- Roof of a steerable wheel box on a rail cart; the box's swivel pivot stands on it.
- Datum: the pivot's axis at the plate's upper face, 230 mm above the rail.
- The pivot has a flange of 150 mm, a locating spigot of 40 mm that is 5 mm long, and four M10 threads on 100 × 80 mm (across × along). Screws enter from below.
- The box's side walls have outer faces at ±95 mm across, its end walls at ±130 mm along.
- A wheel 200 mm in diameter and 65 mm wide turns inside, its axle 130 mm below the datum.
- Passes 7.5 kN and a tilt of 620 N m between box and pivot.
- Oil and dust; 200 needed a year.

The pivot must stand true over the wheel, so the locating bore matters most. I laser-cut the blank from 10 mm S235 and bore it to 40 mm while it is still a loose flat plate, which is far easier to hold than a finished box. A 0.5 mm chamfer leads the spigot in, and 10 mm is twice the spigot's length.

The plate is 190 × 260 mm, flush with the outer faces of the walls, and lies on top of them. The wheel's load then goes through the plate into the wall edges, not through welds alone.

Four 11 mm holes on 100 × 80 mm take the screws. The tilt along the track pulls on two of them: 620/0.08/2 = 3.9 kN each, which is light for M10. The wheel's top is 20 mm below the plate, and the screw heads begin 42 mm from the centre, beside the 32.5 mm half-width of the tread.

The model, in OpenSCAD:

```openscad
// Top plate. Origin on the pivot's axis at the lower face, 10 mm below the brief's datum; x across, y along, z up.

$fn = 96;

BOX_W = 190;
BOX_L = 260;
BOX_T = 10;
BOX_R = 2;
EDGE = 0.5;
PIVOT_PILOT = 40;
PIVOT_HOLES = [100, 80];
CLEAR_M10 = 11;
eps = 0.01;

module corners(w, h, x = 0, y = 0) {
    for (i = [-1, 1], j = [-1, 1])
        translate([x + i * w / 2, y + j * h / 2, 0])
            children();
}

module top_plate() {
    difference() {
        linear_extrude(BOX_T)
            offset(r = BOX_R)
                square([BOX_W - 2 * BOX_R, BOX_L - 2 * BOX_R], center = true);

        translate([0, 0, -eps])
            cylinder(d = PIVOT_PILOT, h = BOX_T + 2 * eps);
        translate([0, 0, BOX_T - EDGE])
            cylinder(r1 = PIVOT_PILOT / 2, r2 = PIVOT_PILOT / 2 + EDGE + eps, h = EDGE + eps);

        corners(PIVOT_HOLES[0], PIVOT_HOLES[1])
            translate([0, 0, -eps])
                cylinder(d = CLEAR_M10, h = BOX_T + 2 * eps);
    }
}

top_plate();
```
